- Joins a robot's wheel to its output shaft. The wheel must come off whole by one centre screw.
- Datum: outer face of the shaft bearing's inner ring, y outward.
- Shaft: 20 mm, ends at y 22, M6 thread in its end; key 6 × 6 with round ends from y 1 to 21, standing 2.5 mm proud.
- A washer 32 × 5 mm under the screw clamps the hub to the bearing.
- Oil seal for a 30 mm track, y 3.5 to 10.5; its housing is 55 mm across and ends at y 10.5.
- Two rim discs, 3 mm together, 44.2 mm bore, four 9 mm holes on 70 mm; mid-plane at y 24.5. M8 bolts and lock nuts hold them.
- 24 N m, 55 N m peak; 356 N wheel load, and as much sideways at 130 mm radius.
- Mud and water; 400 a year.

Seal, key, rim and washer all want to run true to one axis, so the hub is a single turned piece of C45.

A 30 mm neck passes through the seal. Then comes a 90 mm flange, 5 mm thick, with its face at y 23 for the rim. A 44 mm spigot centres both discs. A recess of 32.4 mm, 5 mm deep, takes the washer. Its floor is at y 22.5, half a millimetre beyond the shaft's end, so the screw clamps the hub and not the shaft.

At peak the key carries 55 / 0.010 = 5,500 N on 14 × 2.5 mm, or 157 MPa, well under the yield of C45. The keyway is broached right through, so water that gets under the washer can run along it, past the seal, to the bearing. Liquid gasket under the washer and under the screw's head shuts that way.

Rust on the neck would cut the seal's lip. The hub is powder coated with bore and track masked, so the bare track must be kept greased. The spigot, the recess, the inner end and the flange where rim and nuts bear must be masked too: a coat of 0.06 to 0.1 mm would fill the 0.1 mm gap round the spigot, and creep under the screws until they loosen.

The model, in build123d:

```python
"""Wheel hub. Its z is the brief's y, from the same datum; values with _Y in their names count from the robot's middle."""

from build123d import *

WHEEL_Y = 423
PLAY = 0.05  # slip fit on the shaft, added to the bore
LOOSE = 0.2  # gap all round the washer in its recess
LEAD = 0.5  # lead-in chamfer
CLEAR = {3: 3.4, 4: 4.5, 5: 5.5, 6: 6.6, 8: 9}
B6204 = (20, 47, 14)
CASE_Y = 326
CASE_H = 18
RING_Y, RING_W = CASE_Y + CASE_H, 12
NOSE_Y0 = RING_Y + RING_W  # inner end of the housing that holds the bearing and the seal
OUTPUT_SEAT = 10.5
SPACER_W = 4
SEAL_D = 30
HUB_Y = NOSE_Y0 + OUTPUT_SEAT + 2 * B6204[2] + SPACER_W
KEY_6 = (6, 20, 3.5)
RIM_T = 1.5
WHEEL_PCD = 70
WHEEL_TURN = 24
HUB_FLANGE_D, HUB_FLANGE_T, HUB_SPIGOT, WASHER_D, WASHER_T = 90, 5, 44, 32, 5
HUB_L = WHEEL_Y + 3 - HUB_Y


def section(*corners):
    """Half section of a round piece through (radius, z) or (radius, z, chamfer)."""
    points = []
    for before, here, after in zip(corners[-1:] + corners[:-1], corners, corners[1:] + corners[:1]):
        at = Vector(here[:2])
        points += [at + (Vector(to[:2]) - at).normalized() * here[2] for to in (before, after)] if len(here) > 2 else [at]
    with BuildSketch(Plane.XZ) as sketch:
        with BuildLine():
            Polyline(*points, close=True)
        make_face()
    return sketch.sketch


def keyway_top(key, shaft):
    return shaft / 2 + key[0] - key[2] + 0.3


def keyway(key, shaft):
    with BuildSketch() as sketch:
        Rectangle(keyway_top(key, shaft), key[0], align=(Align.MIN, Align.CENTER))
    return sketch.sketch


bore, seat = B6204[0] + PLAY, WHEEL_Y - RIM_T - HUB_Y
with BuildPart() as hub:
    revolve(section((bore / 2, 0, LEAD), (SEAL_D / 2, 0, 1.2), (SEAL_D / 2, seat - HUB_FLANGE_T), (HUB_FLANGE_D / 2, seat - HUB_FLANGE_T, LEAD), (HUB_FLANGE_D / 2, seat, LEAD),
                    (HUB_SPIGOT / 2, seat), (HUB_SPIGOT / 2, HUB_L, LEAD), (WASHER_D / 2 + LOOSE, HUB_L), (WASHER_D / 2 + LOOSE, HUB_L - WASHER_T), (bore / 2, HUB_L - WASHER_T)), Axis.Z)
    extrude(keyway(KEY_6, B6204[0]), amount=HUB_L, mode=Mode.SUBTRACT)
    with PolarLocations(WHEEL_PCD / 2, 4, WHEEL_TURN):
        Hole(CLEAR[8] / 2)

result = hub.part
```
